1,500 robots a year each need a flange between the last reducer and the tool. The tool side follows ISO 9409-1-160-11-M12: 200 mm outside, a 100 mm centring bore, eleven M12 threads and one 12 mm pin hole on a 160 mm circle. Measured back from the tool face, the reducer's output ends at 40 mm. It is 124 mm across and has ten M10 threads and one 10 mm diamond pin on a 78 mm circle. Nothing may stand above the floor of the centring bore. The tool weighs 2,011 N with its centre 300 mm ahead, and the drive turns it with up to 1,500 N m. The reducer's oil must not escape through the middle, and a 6 mm gauge pin checks the zero position from the side.

The tool's whole load hangs on the M12 threads, so the disc is of a strong steel: 42CrMo4, turned, drilled and blackened, which adds almost nothing to the fits.

The flange is 31 mm thick, so M12 holes 23 mm deep stay blind. Behind it a 140 mm hub has a recess 4 mm deep that centres on the reducer. Ten M10 screws clamp it, and friction carries 10 x 44 kN x 0.15 x 0.039 m = 2,570 N m, above the 1,500 peak. The diamond pin only sets the angle. The load's tilt adds 4 x 684 / (10 x 0.078) = 3.5 kN to the worst screw.

The centring bore is 10 mm deep, and the screw heads sink 1 mm below its floor. A 40 mm bore through the middle takes a press-in cap that holds the oil. A reamed 6 mm hole in the edge takes the gauge pin.

The part in CadQuery (millimetres):

```python
"""Tool disc."""

import math
import cadquery as cq


def polar(r, angle):
    return r * math.cos(math.radians(angle)), r * math.sin(math.radians(angle))


def ring(d, count, first=0, skip=()):
    return [polar(d / 2, first + k * 360 / count) for k in range(count) if k not in skip]


FLANGE_DISTANCE = 200
LIGHT_PRESS = 0.02
LEAD_IN, REAMER_STOP = 1, 0.5
ZERO_SEAT = 6, 8  # each axis has a pair, one on either link: it stands at zero when a gauge's two pins enter both
OUTPUT_D, OUTPUT = 124, 48
REGISTER = 4  # depth of the recess that centres a reducer's output
CAP_D = 40
TILT_FACE = 112
DISC_SEAT = TILT_FACE + OUTPUT - FLANGE_DISTANCE
DISC_D = 200
TOOL_CIRCLE = 160
DISC_CIRCLE = 78


def drilled(d, depth, drill, sized):
    """A blind hole's cutter, open at z = 0: drilled to depth, then threaded or reamed to d as far as sized."""
    return (
        cq.Workplane("XZ")
        .polyline([
            (0, -depth - 0.3 * drill), (drill / 2, -depth), (drill / 2, -sized),
            (d / 2, -sized), (d / 2, 1), (0, 1),
        ])
        .close()
        .revolve(360, (0, 0), (0, 1))
    )


def reamed(d, depth):
    return drilled(d, depth, d - 0.2, depth - REAMER_STOP)


# ISO 9409-1-160-11-M12
disc = (
    cq.Workplane("XZ")
    .polyline([
        (70, DISC_SEAT - REGISTER), (70, -31), (DISC_D / 2, -31), (DISC_D / 2, 0),
        (50, 0), (50, -10), (CAP_D / 2, -10), (CAP_D / 2, DISC_SEAT),
        (OUTPUT_D / 2, DISC_SEAT), (OUTPUT_D / 2, DISC_SEAT - REGISTER),
    ])
    .close()
    .revolve(360, (0, 0), (0, 1))
)

# a lead-in on every outside corner
hollow = [(70, -31), (50, -10), (OUTPUT_D // 2, DISC_SEAT)]
disc = (
    disc.edges("%CIRCLE")
    .filter(lambda e: (round(e.radius()), round(e.Center().z)) not in hollow)
    .chamfer(LEAD_IN)
)

# bolts and dowel to the reducer
recess = cq.Workplane("XY", origin=(0, 0, -10))
disc = (
    disc.copyWorkplane(recess)
    .pushPoints(ring(DISC_CIRCLE, 12, skip=(0, 6)))
    .cboreHole(11, 18, 11)
    .copyWorkplane(recess)
    .pushPoints(ring(DISC_CIRCLE, 1))
    .hole(10 + LIGHT_PRESS)
)

# M12 threads and the pin hole on the tool circle
thread = drilled(12, 23, 10.2, 18)
for x, y in ring(TOOL_CIRCLE, 12, 90, skip=(0,)):
    disc = disc.cut(thread.translate((x, y, 0)))
disc = disc.cut(reamed(12, 15).translate((0, TOOL_CIRCLE / 2, 0)))

# zero seat in the rim
zero = reamed(*ZERO_SEAT).rotate((0, 0, 0), (1, 0, 0), -90)
disc = disc.cut(zero.translate((0, DISC_D / 2, -22)))

result = disc
```
